On a tracked chassis, a cross tube carries the travel drive and must be joined to the side wall of the track beam. This part closes the tube and makes that joint. Heights and widths count from the tube's axis.

1. Tube: 120 wide, 100 high, 8 mm wall, S355, to be welded on all round.
2. Beam wall: 12 mm thick, S355, from 50 below to 57 above the axis, and running on past the tube both ways. On the face toward the tube sits a bolt's washer, 24 mm across, its middle 77 to one side of the axis and 32 below it.
3. The wall has four 13 mm holes at 42 to each side, 30 above and 30 below. Screws from the beam's side hold the joint while it is welded. Nobody can reach inside the tube by then.
4. Distance from wall to tube end: 12 mm.
5. Load: 17 kN of pull, and 5.2 kN m of twist about the tube's axis, both ways.
6. Outdoors, painted with the frame.
7. 200 a year.

The tube's end is out of reach once the joint is closed, so the plate itself must take the screws. It has four M12 threads through its 12 mm, drilled and tapped in a jig. They only hold the parts for welding; the seams carry the load.

The plate is S355 like its neighbours, and laser-cut. At 128 x 112 mm it stands out 4 mm beside the tube and 6 mm above and below it, which gives the seam a ledge all round. With a 4 mm fillet, 2.8 mm in the throat, the twist gives 5.2e6 / (2 x 120 x 100 x 2.8) = 77 MPa in the seam.

The lower edge also passes 6 mm below the beam wall, so a fillet can be laid there too. Along the top the wall stands only 1 mm above the plate, too little for a fillet, so the seam to the wall has three sides. On one upright side the washer comes within 1 mm of the plate. The seam must stop short of it, and only the 65 mm above it count.

The two upright runs, 128 mm apart, take the load. In the shorter one a 4 mm fillet would bear 5.2e6 / (128 x 65 x 2.8) = 223 MPa from the twist and 17,000 / (2 x 65 x 2.8) = 47 MPa from the pull, 270 MPa together. A fillet in S355 bears about 240 MPa under a steady load, so 4 mm is too little here. The upright runs must be 10 mm fillets, 7 mm in the throat, which brings this down to 89 + 19 = 108 MPa. The plate's 12 mm edge has room for them.

The load goes both ways, which wears a seam out sooner than a steady one. Round the tube the pull adds up to 17,000 / (2 x 100 x 2.8) = 30 MPa, which makes 107 MPa. So both seams swing by about 215 MPa when full pull one way turns to full pull the other way. A fillet stands a swing of 80 MPa two million times, but one of 215 MPa only about 14,000 times. How often the chassis does this in its life is not known, and must be counted on a machine at work before the seams are settled.

The corners are rounded to 6 mm, so that no sharp points are left for hands and paint.

CAD program (build123d, mm):

```python
"""Rear end plate, drawn where it stands in the chassis: the tube's axis is at X -610, Y 293, and Y points up."""

from build123d import *

M12 = (12, 1.75)
CROSS_X = 610
THICK = 12
REAR_END_W, REAR_END_Z = 128, (237, 349)
REAR_BOLTS = [(-CROSS_X + x, z) for x in (-42, 42) for z in (263, 323)]

with BuildPart() as plate:
    with BuildSketch():
        with Locations((-CROSS_X, sum(REAR_END_Z) / 2)):
            RectangleRounded(REAR_END_W, REAR_END_Z[1] - REAR_END_Z[0], 6)
    extrude(amount=THICK)
    with Locations(*REAR_BOLTS):
        Hole(M12[0] / 2)

result = plate.part
```
